- Sucks smoke from under a laser cutting table. It lies inside a scrap hopper, so hot offcuts and dross fall on it all day.
- Ends: joined for good, without leaks, to two steel cross beams whose faces are 1560 apart. The beams are 250 high, with edges rounded to 12, and their walls can be opened to suit.
- Datum: the duct's centre line, 125 below the beams' top faces.
- Above: a slat support runs along the middle, 125 above the centre line.
- Downstream: an exhaust pipe of 194 bore, so about 29,600 mm² of section.
- Two ducts lie in line in each machine. The front one's air passes through the middle beam and the rear duct to the exhaust pipe.
- Scrap must not pile up on it, and dust must not settle in the inlets.
- 800 a year.

Anything flat in a hopper collects scrap. A square tube stood on one corner offers two 45 degree faces and a ridge instead, so I use 180 x 180 x 4 tube in S235, sawn to 1560 mm. Across its rounded corners it measures 248 mm, which passes under the slat support with only 1 mm to spare. Tube to EN 10219 may be 1.4 mm over size on each side and bow by 2 mm on this length, which would use that up. So take only tube that measures at most 249 mm across the corners, and choose the lowest corner on the side to which it bows. Inside it has 172 x 172 = 29,600 mm², the same as the exhaust pipe.

Sawn square, the ends don't close tightly by themselves. The beams' edges are rounded, so their faces are flat only up to 113 mm from the centre line, and the duct reaches 124 mm. At the ridge and at the lowest corner each end stands up to 7 mm off the beam, and an ordinary fillet weld would leak there. So fill these four gaps with weld in several runs, and grind the upper two flush with the beams' top faces, so that the slat support still passes. The gaps narrow to 2 mm at the tube's inner face, which the first run can bridge. The rest of each end lies flat on its beam, and an ordinary fillet weld closes the ring there.

The inlets are drilled in the two lower faces, where falling pieces can't enter and dust drops out again. Each face has five 60 mm holes at 260 mm pitch, set 45 mm from the middle of the face toward the lowest corner. Ten holes give 28,300 mm², close to the duct's own section. But the two ducts together have twenty, so 56,500 mm², which is 1.9 times the section that they share in the rear duct and the exhaust pipe.

All holes are equal, so those nearest the fan will draw most, and the front duct gets the smaller share of the air. The model still has these ten equal holes.

CAD program (FreeCAD, mm):

```python
"""Fume duct. It stands on one corner: scrap slides off its ridge, and dust drops out of the inlets underneath.

Drawn square to the axes, with y along its centre line and the origin at mid-length.
It is fitted turned 45 degrees about y, so that the corner at +x and -z is the lowest.
The welds aren't drawn: at the ridge and the lowest corner they fill the gaps to the beams' rounded edges.
"""

import FreeCAD as App
import Part
from FreeCAD import Vector

LEG_Y = (330, 1990, 3650, 4535)
BAY_PITCH = LEG_Y[1] - LEG_Y[0]
CROSS_W = 100
DUCT_W = 180
DUCT_WALL = 4
INLETS, INLET_D, INLET_PITCH, INLET_DOWN = 5, 60, 260, 45
DOWN = Vector(0, 0, -1)
RIGHT = Vector(1, 0, 0)


def row(pitch, count):
    return [pitch * (k - (count - 1) / 2) for k in range(count)]


def bore(place, way, d, depth):
    """Cutter for a hole through a wall, its place on the outer face and way pointing outward."""
    return Part.makeCylinder(d / 2, depth + 2, place - way * (depth + 1), way)


def rounded_bar(w, h, r, length):
    """Bar along y, centred on the origin, with its long edges rounded."""
    bar = Part.makeBox(w, length, h, Vector(-w / 2, -length / 2, -h / 2))
    return bar.makeFillet(r, [e for e in bar.Edges if abs(e.Length - length) < 1e-6])


def hollow(w, h, wall, length):
    """Rectangular tube, EN 10219."""
    outside = rounded_bar(w, h, 2 * wall, length)
    inside = rounded_bar(w - 2 * wall, h - 2 * wall, wall, length)
    return outside.cut(inside)


duct = hollow(DUCT_W, DUCT_W, DUCT_WALL, BAY_PITCH - CROSS_W)
inlets = []
for y in row(INLET_PITCH, INLETS):
    inlets.append(bore(Vector(DUCT_W / 2, y, -INLET_DOWN), RIGHT, INLET_D, DUCT_WALL))
    inlets.append(bore(Vector(INLET_DOWN, y, -DUCT_W / 2), DOWN, INLET_D, DUCT_WALL))

result = duct.cut(inlets)
Part.show(result)
```
